- Floor of a drawer that brings two lead batteries out through the back of a service robot.
- Datum: the drawer's middle, on the base plate it slides on; x across, y toward the back.
- Batteries: 181 mm in x, 77 mm in y and 6 kg each, one behind the other on a 3 mm rubber pad.
- A hold-down strap, 40 mm wide, has feet that end at y ±105. M5 studs at (0, ±95) hold it.
- Front: two fixed pegs at (±76, −101), with necks 8 mm across and 3 mm high under 16 mm heads. They must hold the drawer down and be found blind.
- Back: M5 thumb screws at (±56, 101).
- The door opening is 202 mm wide.
- Braking: 27 N forward.
- 150 a year, indoors.

The strap holds the batteries down and, with its legs, fore and aft. What remains is a floor with two sides, which is a plain channel: laser-cut from 2 mm steel, bent twice and zinc-plated.

Inside it is 185 mm wide, so the batteries drop in with 4 mm to spare. Outside it is 189 mm and passes the door with 6.5 mm on either side. The sides are 30 mm high. A length of 224 mm carries the strap's feet with 7 mm beyond them.

At the front, two open slots slide under the peg heads. They are 9 mm wide for the 8 mm necks, and flare to 15 mm at the edge so that they find the pegs unseen. The 2 mm floor has 1 mm of play under the heads.

The strap's studs are clinched into 5 mm holes and lie flush below, because the floor slides on the plate. The thumb screws pass 6 mm holes.

The model, in build123d:

```python
"""Battery tray. A drawer that slides on the base plate; the flared slots in its front edge find the pegs."""

from build123d import *

THIN = 2
BATTERY = (181, 77, 167)  # 12 V 20 Ah, M5 terminals
BATTERY_PLAY = 4  # along and across the pair
TRAY = (224, BATTERY[0] + BATTERY_PLAY, 30)  # length, inside width, height
TRAY_BOLTS, TRAY_PEGS = [(x, 101) for x in (-56, 56)], [(x, -101) for x in (-76, 76)]  # from its middle: screwed behind, hooked under two pegs in front
PEG = (8, 3, 16, 2)  # diameter and height of its neck, then of its head
PEG_PLAY = 1
STRAP_STUD_Y = 95
SIDES = (1, -1)
STRAP_STUDS = [(0, s * STRAP_STUD_Y) for s in SIDES]


def holes(*groups):
    """Circles for the groups (diameter, places)."""
    return [Pos(place) * Face(Wire.make_circle(d / 2)) for d, places in groups for place in places]


def bent(line, thickness, width):
    """A strip along the middle line given in x and z, with square bends of one thickness' inside radius."""
    ways = [(Vector(b) - Vector(a)).normalized() for a, b in zip(line, line[1:])]
    lefts = [Vector(-w.Y, w.X) * (thickness / 2) for w in ways]
    shifts = [lefts[0], *(a + b for a, b in zip(lefts, lefts[1:])), lefts[-1]]
    with BuildPart() as strip:
        with BuildSketch(Plane.XZ) as section:
            Polygon(*(Vector(p) - s for p, s in zip(line, shifts)), *(Vector(p) + s for p, s in zip(line[::-1], shifts[::-1])), align=None)
            for point, shift, a, b in zip(line[1:], shifts[1:], ways, ways[1:]):
                for side, radius in ((1, thickness), (-1, 2 * thickness)):
                    fillet(section.vertices().sort_by_distance(Vector(point) + shift * side * a.cross(b).Z)[0], radius)
        extrude(amount=width / 2, both=True)
    return strip.part


def pierced(strip, *groups):
    """The strip with upright holes through it."""
    with BuildPart() as part:
        add(strip)
        with BuildSketch():
            add(holes(*groups))
        extrude(amount=200, both=True, mode=Mode.SUBTRACT)
    return part.part


def channel(width, height, t):
    """Middle line of a U that stands on z = 0, by its outside sizes."""
    x = (width - t) / 2
    return [(-x, height), (-x, t / 2), (x, t / 2), (x, height)]


TRAY_LINE = channel(TRAY[1] + 2 * THIN, TRAY[2], THIN)

slot, front = PEG[0] + PEG_PLAY, -TRAY[0] / 2
with BuildPart() as tray:
    add(pierced(bent(TRAY_LINE, THIN, TRAY[0]), (6, TRAY_BOLTS), (5, STRAP_STUDS)))
    with BuildSketch():
        with Locations(*((x, front) for x, _ in TRAY_PEGS)):
            SlotCenterToCenter(2 * (TRAY_PEGS[0][1] - front), slot, rotation=90)
            Trapezoid(slot + 6, 3, 45, align=(Align.CENTER, Align.MIN))
    extrude(amount=THIN, mode=Mode.SUBTRACT)

result = tray.part
```
